Two swivel casters at the front of a 750 kg loaded robot share one beam, which rocks about a lengthwise pin so that both wheels stay on the floor. From the pin's axis, the casters' mounting pads are centred 145 mm to each side with their top faces 40 mm up, the body's cover is 73 mm up, and two fixed steel stops, 30 to 40 mm out and 20 mm down, must end the swing at 1° each way; the pin's bushes sit in a hub of 42 mm outside diameter. One caster alone may carry 2.6 kN when the robot is about to tip, with its wheel trailing up to 20 mm further out.

A single 20 mm S355 plate, laser-cut on edge, does the whole job: it is stiff in the direction of the load, and the hub and pads weld straight to it.

The arms rise from the pin to pass over the casters. A 32 mm radius boss leaves about 11 mm of steel round the hub. The weakest section is just inside the pad, 23 mm deep. There 2.6 kN x 73 mm = 190 N m, and 190,000 / (20 x 23² / 6) = 108 MPa, against a yield of 345 at this thickness. The tips taper to 12 mm.

The stops must catch the beam after 1°, so their accuracy matters more than their strength. The two heels underneath rise outward by that same 1° and land flat on the stops instead of on an edge. Laser-cut edges scatter too much for so small a gap, so the heels are left with stock and milled from the finished bore once everything is welded.

CAD program (CadQuery, mm):

```python
"""Caster beam. Drawn in the robot's x and z, as the sketch's x and y: the floor is at 0 and the pin's axis at BEAM_Z. Its tips taper, to stay well clear of the cover as they swing."""

import math
import cadquery as cq

WELD_GAP = 0.3
BED = 33
RIB_T = 10
KNEE_LOW = 20
KNEE_LAND = KNEE_LOW + 2  # the milled stop under each heel of the caster beam
FRONT_CASTER_X = 145
CASTER_H = 105
CASTER_PLATE = (92, 72)
CASTER_PAD_T = 10
BEAM_Z = 75
BEAM_BOSS_R = 32
BEAM_TIP = 12
BEAM_SWING = 1  # a floor step under one caster; at its stops the front casters hold the chassis against rolling
ROCKER_T = 20
ARM_Z = CASTER_H + CASTER_PAD_T
ARM_H = 25
PIVOT_SEAT_R = 30
HUB_D = 42
BEAM_HEEL = PIVOT_SEAT_R + RIB_T


def polar(r, angle):
    return r * math.cos(math.radians(angle)), r * math.sin(math.radians(angle))


def beam_heel(x):
    """A point of the caster beam's heel, which rises outward by the swing and so lies flat on its knee's land at the stop."""
    level, rise = polar(1, BEAM_SWING)
    return x, BEAM_Z + (BED + KNEE_LAND - BEAM_Z + x * rise) / level


HEEL_END = beam_heel(BEAM_HEEL + 10)

end, pad = FRONT_CASTER_X + 30, FRONT_CASTER_X - CASTER_PLATE[0] / 2 - 7
half = [HEEL_END, (pad, ARM_Z), (end, ARM_Z), (end, ARM_Z + BEAM_TIP), (pad - 14, ARM_Z + ARM_H), (35, BEAM_Z + 35)]

result = (
    cq.Workplane("XY")
    .polyline([beam_heel(0), *half, *[(-x, z) for x, z in half[::-1]]])
    .close()
    .extrude(ROCKER_T)
    .edges("|Z")
    .filter(lambda e: e.Center().y > ARM_Z + BEAM_TIP / 2)
    .fillet(8)
    .pushPoints([(0, BEAM_Z)])
    .circle(BEAM_BOSS_R)
    .extrude(ROCKER_T)
    .pushPoints([(0, BEAM_Z)])
    .circle((HUB_D + WELD_GAP) / 2)
    .cutBlind(ROCKER_T)
)
```
